Keeps pool water out of the battery compartment of a swimming toy. Parents open the compartment for every charge, so the seal must survive hundreds of openings and stay on the cover each time.

- Inner face, on the cover's spigot: a rounded rectangle of 43.4 x 25.4 mm, corner radius 3.7 mm.
- Outer face, in the belly: 45.8 x 27.8 mm, corner radius 4.9 mm. The gap between the two is 1.2 mm all round.
- The groove on the spigot is 2.0 mm high. A lip of 44.6 x 26.6 mm closes its open side, and the seal must stretch over it by hand.
- The cover slides in straight, and its screws do not press on the seal.
- 100,000 a year.

The squeeze comes from the 1.2 mm gap alone, so the section settles everything. I use a round cord of 1.5 mm. It is compressed by 0.3 mm, a fifth of its thickness, which is enough to seal and still lets the cover slide in by hand. The cord fills 1.77 of the groove's 2.4 mm², so the rubber has somewhere to go.

The ring is moulded to the rounded rectangle, 44.6 x 26.6 mm on the cord's middle, instead of being a stretched round ring. That way it lies evenly at the corners. Its inside is 0.3 mm smaller than the spigot each way, so it hugs the groove when the cover is off. Passing the lip stretches it by about 4 %.

Silicone recovers well after long compression and stands pool water. It is pressed in a mould that parts on the middle of the cord.

The part in OpenSCAD (millimetres):

```openscad
// Cell seal. A round cord, moulded to the outline of the gland.

$fn = 96;

POCKET_L = 41;
POCKET_W = 23;
POCKET_R = 2.5;
CORD_D = 1.5;
GLAND = 1.2;
SPIGOT_T = 1.2;

eps = 0.01;

grown = SPIGOT_T + GLAND / 2;
bend_r = POCKET_R + grown;
straight_l = POCKET_L - 2 * POCKET_R;
straight_w = POCKET_W - 2 * POCKET_R;

module cord(length) {
    cylinder(d = CORD_D, h = length + 2 * eps, center = true);
}

module bend() {
    rotate_extrude(angle = 90)
        translate([bend_r, 0])
            circle(d = CORD_D);
}

union() {
    // long sides
    for (side = [-1, 1])
        translate([0, side * (POCKET_W / 2 + grown), 0])
            rotate([0, 90, 0])
                cord(straight_l);

    // short sides
    for (side = [-1, 1])
        translate([side * (POCKET_L / 2 + grown), 0, 0])
            rotate([90, 0, 0])
                cord(straight_w);

    // corners
    for (mx = [0, 1], my = [0, 1])
        mirror([mx, 0, 0])
            mirror([0, my, 0])
                translate([straight_l / 2, straight_w / 2, 0])
                    bend();
}
```
